A drive wheel's gearbox should carry torque only. This housing takes the wheel's weight instead and keeps wheel and gearbox in line. Lengths in mm from the gearbox's face, outward.

- Gearbox: pilot 60 in diameter and 4 long; four M8 threads on a 68 square.
- A steel arm plate lies from 0 to 9.5, with a 72.3 hole and clearance holes on the same square.
- Two sealed bearings 35 x 55 x 10, at 16 to 26 and 50 to 60. They go in from the gearbox's side.
- Two loose spacers 24 long, one for the inner rings and one for the outer, keep the bearings apart. A loose sleeve 11.7 long fills the bore from the gearbox's pilot to the inner bearing's outer ring, with 0.3 of play.
- The axle passes out with a diameter of 41. Its 80 flange starts at 65.
- The wheel's rim leaves a space 160 in diameter.
- Load at 62: 1.4 kN down, and 0.7 kN sideways at the tyre, 100 below the axis.
- Floor spray; 300 a year.

Alignment matters most, so the pilot recess, the 55 mm bearing bore and the 72 mm spigot are turned in one chucking from 6061-T6.

One straight bore takes both bearings. At its outer end a 3 mm lip with a 49 mm opening holds the outer ring and lets the 41 mm axle through. Inward, the outer rings rest through spacer and sleeve on the gearbox's pilot, so a side force that way goes into the gearbox's case and not its shaft. The housing ends at 63 mm, 2 mm short of the axle's flange.

The wheel's load lies 7 mm outside the outer bearing's centre. Weight gives that bearing 1.4 x 41 / 34 = 1.7 kN, and the side force adds 0.7 x 100 / 34 = 2.1 kN. An 8.5 mm wall backs the bore against these 3.8 kN.

A flange of 114 x 9 mm lies on the arm's outer face. Four M8 screws pass through it and the arm into the gearbox, so one set clamps all three. The flange is just wide enough to carry their heads.

CAD program (FreeCAD, mm):

```python
"""Bearing housing. z runs outward from the gearbox's face; the gearbox's pilot sits in a recess of 60, and both bearings in one bore of 55."""

import FreeCAD as App
import Part
from FreeCAD import Vector

HEAVY = 9.53
CLEAR = {3: 3.4, 4: 4.5, 5: 5.5, 6: 6.6, 8: 9}  # ISO 273 clearance holes
HOUSING_FLANGE_D, HOUSING_FLANGE_T, HOUSING_SPIGOT, HOUSING_D, HOUSING_LIP = 114, 9, 72, 72, 3
WHEEL_BEARING = (35, 55, 10)  # 6907
BEARING_OUT = 50
RING_BORE = 49
WHEEL_MOTOR = dict(size=80, flange=82, pitch=68, screw=8, pilot=60, nose=4, gear=95, motor=95, brake=30, encoder=20, shaft=19, ratio=12)
SIDES = (1, -1)  # right (+x), left


def turned(profile):
    """A solid of revolution about z from (diameter, z) points."""
    points = [Vector(d / 2, 0, z) for d, z in profile]
    face = Part.Face(Part.makePolygon(points + points[:1]))
    return face.revolve(Vector(0, 0, 0), Vector(0, 0, 1), 360)


def grid(pitch, centre=(0, 0)):
    return [(centre[0] + x * pitch[0] / 2, centre[1] + y * pitch[1] / 2) for x in SIDES for y in SIDES]


_, seat, width = WHEEL_BEARING
pilot, nose, flange, end = WHEEL_MOTOR["pilot"], WHEEL_MOTOR["nose"] + 0.5, HEAVY + HOUSING_FLANGE_T, BEARING_OUT + width + HOUSING_LIP
housing = turned([(pilot + 1, 0.5), (HOUSING_SPIGOT - 1, 0.5), (HOUSING_SPIGOT, 1), (HOUSING_SPIGOT, HEAVY), (HOUSING_FLANGE_D, HEAVY), (HOUSING_FLANGE_D, flange),
                  (HOUSING_D, flange), (HOUSING_D, end - 1), (HOUSING_D - 2, end), (RING_BORE, end), (RING_BORE, end - HOUSING_LIP), (seat, end - HOUSING_LIP),
                  (seat, nose + 0.8), (seat + 1.6, nose), (pilot, nose), (pilot, 1)])
holes = [Part.makeCylinder(CLEAR[8] / 2, HOUSING_FLANGE_T + 2, Vector(x, y, HEAVY - 1)) for x, y in grid([WHEEL_MOTOR["pitch"]] * 2)]
housing = housing.cut(holes)

result = housing
Part.show(result)
```
